Nine 17 mm pistons of an axial piston pump are carried round by this barrel at up to 1,750 r/min; they sit at 33.5 mm radius, see 210 bar, and push sideways with 6.4 kN in all at the pivot of the tilting plate. Along the shaft from that pivot, the pistons' inner ends move between 39 and 57 mm behind, a bronze valve plate with 7 mm slots lies 63 mm behind, a tilted ring's rim reaches 9.7 mm behind, and the shaft's spline, module 1 with 30 teeth, runs from 8.7 mm behind to 13.7 mm ahead. A 41 mm spring of 480 N inside the barrel presses it on the valve plate and, through three 3 x 12 mm pins at 20.5 mm radius, pushes a cap of 37.8 mm bore, open 4.5 mm behind the pivot and closed 8 mm ahead; bearings beside the barrel leave 96 mm, and 1,500 are needed a year.

The side force would tip the barrel off its valve plate if the drive were far from the pivot. The spline is therefore only 14 mm long and centred there, in a 37.4 mm nose inside the cap. It is open at both ends for a broach.

The barrel is turned from GJS-600, and the pistons run directly in honed bores. These start 12 mm behind the pivot, 2.3 mm clear of the tilted ring, and are 46.5 mm deep. A piston keeps about 26 mm of guidance when furthest out and 1.5 mm of room when furthest in.

The outside is 94 mm, 1 mm clear on each side. The thinnest cylinder wall, 2.75 mm at the groove of the spring's circlip, sees about 21 MPa x 8.5 / 2.75 = 65 MPa.

An 11.5 mm band seals on the valve plate. Vented pads outside the band steady the rim.

CAD program (FreeCAD, mm):

```python
"""Barrel."""

import math
import FreeCAD as App
import Part
from FreeCAD import Vector

PIVOT_X = -75
JOINT_X = -143
COUNTERSINK = 0.5
PISTONS = 9
PISTON_D = 17
PITCH_R = 33.5
VALVE_T = 5
BARREL_D, BARREL_BACK, BARREL_FRONT, HUB_D, HUB_FRONT = 94, JOINT_X + VALVE_T - PIVOT_X, -12, 47, -6
NOSE_D, NOSE_FRONT = 37.4, 7  # the barrel's spline reaches so far each side of the pivot, where the pistons' side force acts
CYLINDER_DEPTH, SPRING_BORE, SPRING_FLOOR = 46.5, 42, -15
BAND, BAND_H, BAND_GROOVE_W, KIDNEY_W, KIDNEY_ARC = 11.5, 0.8, 3, 7, 14
CLIP_AT = BARREL_BACK + 5
CLIP_GROOVE = 44.5
CLIP_GROOVE_W = 1.85
PIN_R = 20.5
PIN_HOLE = 3.1
PIN_DEPTH = 12
MODULE = 1
TEETH = 30
PRESSURE_ANGLE = 25
ORIGIN, AXIS = Vector(0, 0, 0), Vector(0, 0, 1)


def polar(radius, angle):
    return Vector(radius * math.cos(math.radians(angle)), radius * math.sin(math.radians(angle)), 0)


def circle(radius, count, start=0):
    return [polar(radius, start + 360 * k / count) for k in range(count)]


def section(points):
    """The half section (r, z) of a round piece."""
    corners = [Vector(r, 0, z) for r, z in points]
    return Part.Face(Part.makePolygon(corners + corners[:1]))


def lead_in(place, d, width, angle):
    """A cone at a bore's mouth; the angle is the whole point's."""
    height = width / math.tan(math.radians(angle / 2))
    return Part.makeCone(d / 2, d / 2 + width, height, place - Vector(0, 0, height))


def arc_slot(middle, span, width):
    start, end = middle - span / 2, middle + span / 2
    inner, outer = PITCH_R - width / 2, PITCH_R + width / 2
    arcs = [
        Part.Arc(polar(outer, start), polar(outer, middle), polar(outer, end)),
        Part.Arc(polar(outer, end), polar(PITCH_R, end) + polar(width / 2, end + 90), polar(inner, end)),
        Part.Arc(polar(inner, end), polar(inner, middle), polar(inner, start)),
        Part.Arc(polar(inner, start), polar(PITCH_R, start) + polar(width / 2, start - 90), polar(outer, start)),
    ]
    return Part.Face(Part.Wire([arc.toShape() for arc in arcs]))


def spline_points(inner, outer, backlash):
    """Root, pitch and tip points of each involute flank."""
    pitch_r, angle = MODULE * TEETH / 2, math.radians(PRESSURE_ANGLE)

    def half_tooth(r):
        local = math.acos(pitch_r * math.cos(angle) / r)
        return math.degrees((math.pi * MODULE / 2 - backlash) / (2 * pitch_r) + math.tan(angle) - angle - math.tan(local) + local)

    flank = (inner, pitch_r, outer)
    return [[polar(r, 360 * k / TEETH + side * half_tooth(r)) for r in flank[::-side]] for k in range(TEETH) for side in (-1, 1)]


def spline_face(flanks):
    edges = []
    for flank, following in zip(flanks, flanks[1:] + flanks[:1]):
        edges.append(Part.Arc(*flank).toShape())
        edges.append(Part.LineSegment(flank[-1], following[0]).toShape())
    return Part.Face(Part.Wire(edges))


SPLINE_D = MODULE * (TEETH + 2)
HUB_BORE = MODULE * (TEETH - 2) + 0.5
HUB_TEETH = spline_points(HUB_BORE / 2 - 0.1, SPLINE_D / 2 + 0.15, 0)
CYLINDERS, PINS = circle(PITCH_R, PISTONS, 90), circle(PIN_R, 3, 90 + 180 / PISTONS)
HUB_RELIEF = SPLINE_D / 2 + 0.5
BARREL_OUTLINE = [(BARREL_D / 2 - 1, BARREL_BACK), (BARREL_D / 2, BARREL_BACK + 1), (BARREL_D / 2, BARREL_FRONT - 1), (BARREL_D / 2 - 1, BARREL_FRONT),
                  (HUB_D / 2, BARREL_FRONT), (HUB_D / 2, HUB_FRONT - 0.5), (HUB_D / 2 - 0.5, HUB_FRONT),
                  (NOSE_D / 2, HUB_FRONT), (NOSE_D / 2, NOSE_FRONT - 1), (NOSE_D / 2 - 1, NOSE_FRONT)]
BARREL_INSIDE = [(PITCH_R - BAND / 2, BARREL_BACK), (PITCH_R - BAND / 2, BARREL_BACK + BAND_H), (SPRING_BORE / 2, BARREL_BACK + BAND_H),
                 (SPRING_BORE / 2, SPRING_FLOOR), (HUB_RELIEF, SPRING_FLOOR), (HUB_RELIEF, -NOSE_FRONT), (HUB_BORE / 2, 0.5 - NOSE_FRONT),
                 (HUB_BORE / 2, NOSE_FRONT - 0.5), (HUB_BORE / 2 + 1, NOSE_FRONT)]
BAND_GROOVE_R = PITCH_R + (BAND + BAND_GROOVE_W) / 2

barrel = section(BARREL_OUTLINE + BARREL_INSIDE[::-1]).revolve(ORIGIN, AXIS, 360)

# DIN 472 groove
barrel = barrel.cut(Part.makeCylinder(CLIP_GROOVE / 2, CLIP_GROOVE_W, Vector(0, 0, CLIP_AT)))

# a vented groove parts the sealing band from the pads that steady the rim
back = Vector(0, 0, BARREL_BACK)
groove = Part.makeCylinder(BAND_GROOVE_R + BAND_GROOVE_W / 2, BAND_H, back)
groove = groove.cut(Part.makeCylinder(BAND_GROOVE_R - BAND_GROOVE_W / 2, BAND_H, back))
vent = Part.makeBox(BARREL_D, BAND_GROOVE_W, BAND_H, Vector(BAND_GROOVE_R, -BAND_GROOVE_W / 2, BARREL_BACK))
vents = [vent.rotated(ORIGIN, AXIS, 90 + 360 * k / PISTONS) for k in range(PISTONS)]
barrel = barrel.cut(groove.multiFuse(vents).removeSplitter())

bore_floor = Vector(0, 0, BARREL_FRONT - CYLINDER_DEPTH)
barrel = barrel.cut([Part.makeCylinder(PISTON_D / 2, CYLINDER_DEPTH, place + bore_floor) for place in CYLINDERS])
barrel = barrel.cut([lead_in(place + Vector(0, 0, BARREL_FRONT), PISTON_D, COUNTERSINK, 60) for place in CYLINDERS])

pin_floor = Vector(0, 0, HUB_FRONT - PIN_DEPTH)
barrel = barrel.cut([Part.makeCylinder(PIN_HOLE / 2, PIN_DEPTH, place + pin_floor) for place in PINS])

kidney = arc_slot(90, KIDNEY_ARC, KIDNEY_W).translated(back).extrude(bore_floor - back)
barrel = barrel.cut([kidney.rotated(ORIGIN, AXIS, 360 * k / PISTONS) for k in range(PISTONS)])

spline = spline_face(HUB_TEETH).translated(Vector(0, 0, -NOSE_FRONT)).extrude(Vector(0, 0, 2 * NOSE_FRONT))
barrel = barrel.cut(spline)

result = barrel.removeSplitter()
Part.show(result)
```
